Background: the nose of a propeller aircraft needs a streamlined cap that turns with the propeller. Heights are forward from the rear edge of the backplate that carries the cap.
- Backplate: 80 mm across, 10 mm high, with four M3 threads in its rim at 3.5 mm height, 50 and 130 degrees from the blade line and opposite.
- Two-blade propeller: hub from 10 to 30 mm. Where the blades pass the cap they are 27 mm wide and reach from about 11 to 29 mm.
- The shaft ends at 46 mm.
- The engine cowl starts 2 mm behind the backplate and is 86 mm across.
- Speed: up to 6,500 rpm.
- It must come off to reach the propeller nut.
- 40 a year, plus spares.

The cap should lead the air onto an 86 mm cowl, so it is 88 mm across at its base. It is a half ellipse 74 mm long, which leaves ample room over the shaft's end.

I sinter it in PA12: light, and without a tool at this volume. The wall is 2 mm. At 6,500 rpm the rim moves at 30 m/s, and density times speed squared gives only 0.9 MPa round a whole ring. The blades' slots cut that ring at the base, where each half of the skirt, about 8.5 g, pulls outward with at most 165 N. Even if its two screws carried all of that, it would make 5 MPa under each head and, taking the skirt as a straight beam, about 11 MPa in bending. PA12 bears some 45 MPa, so speed doesn't call for metal.

At the base the wall thickens to 3.9 mm and fits over the backplate with 0.1 mm all round, which centres the cap. Four screws go in from the side, their heads in flat seats with 2.4 mm of material under them.

Two slots open to the rear let the cap slide on over the blades. They are 36 mm wide and 31 mm high, which clears a blade by over 4 mm at the sides and nearly 2 mm in front.

CAD program (build123d, mm):

```python
"""Spinner. z runs forward, and the backplate's rear edge, from which the heights count, is at z = -7; the blades lie along x."""

from types import SimpleNamespace as Sizes
from build123d import *

GLUE = 0.1
CUT, KEEP = Mode.SUBTRACT, Mode.INTERSECT
X = Vector(1, 0, 0)
Z = Vector(0, 0, 1)
CLEAR = {2.2: 2.4, 2.9: 3.2, 3: 3.4, 4: 4.5, 5: 5.5, 6: 6.6}  # clearance holes
PROP = Sizes(hub=38, thick=20, shaft=8, washer=(30, 3))
SPINNER = Sizes(d=88, long=74, wall=2, seat=80, rim=10, web=3, rim_bore=70, slot=36, screws=(50, 130, 230, 310))


def frame(origin, z=Z, x=None):
    return Location(Plane(origin=origin, z_dir=z) if x is None else Plane(origin=origin, x_dir=x, z_dir=z))


def point(place, x=0, y=0, z=0):
    return (place * Pos(x, y, z)).position


def way(place, axis):
    return point(place, *axis) - place.position


def round_(place, d, z0, z1, mode=Mode.ADD):
    """A boss, or with CUT a hole, along the z of that place."""
    with Locations(place * Pos(0, 0, (z0 + z1) / 2)):
        Cylinder(d / 2, abs(z1 - z0), mode=mode)


def prism(place, sketch, z0, z1, mode=Mode.ADD):
    extrude(place * Pos(0, 0, z0) * sketch, amount=z1 - z0, dir=way(place, Z), mode=mode)


def rounded(size, corner, grow=0):
    with BuildSketch() as sketch:
        RectangleRounded(size[0] + 2 * grow, size[1] + 2 * grow, corner + grow)
    return sketch.sketch


SIDE_VIEW = Location(Plane.YZ)  # sketch in y and z, extrude along x
SPINNER_SCREWS = [Rot(0, 0, angle) * frame((0, 0, SPINNER.web - SPINNER.rim + 3.5), X, Z) for angle in SPINNER.screws]
SPINNER_SEAT = SPINNER.d / 2 - 1.5

base = SPINNER.web - SPINNER.rim
with BuildPart() as part:
    for depth, mode in ((0, Mode.ADD), (SPINNER.wall, CUT)):
        with BuildSketch(Plane.XZ.shift_origin((0, 0, base))):
            Ellipse(SPINNER.d / 2 - depth, SPINNER.long - depth)
            Rectangle(SPINNER.seat / 2 + GLUE if depth else SPINNER.d, SPINNER.long, align=Align.MIN, mode=KEEP)
        revolve(axis=Axis.Z, mode=mode)
    prism(SIDE_VIEW * Pos(0, base), rounded((SPINNER.slot, 2 * (PROP.thick + SPINNER.rim + 1)), 9), -SPINNER.d, SPINNER.d, CUT)  # the blades' slots
    for place in SPINNER_SCREWS:
        round_(place, CLEAR[3], 30, SPINNER.d, CUT)
        round_(place, 6, SPINNER_SEAT, SPINNER.d, CUT)

result = part.part
```
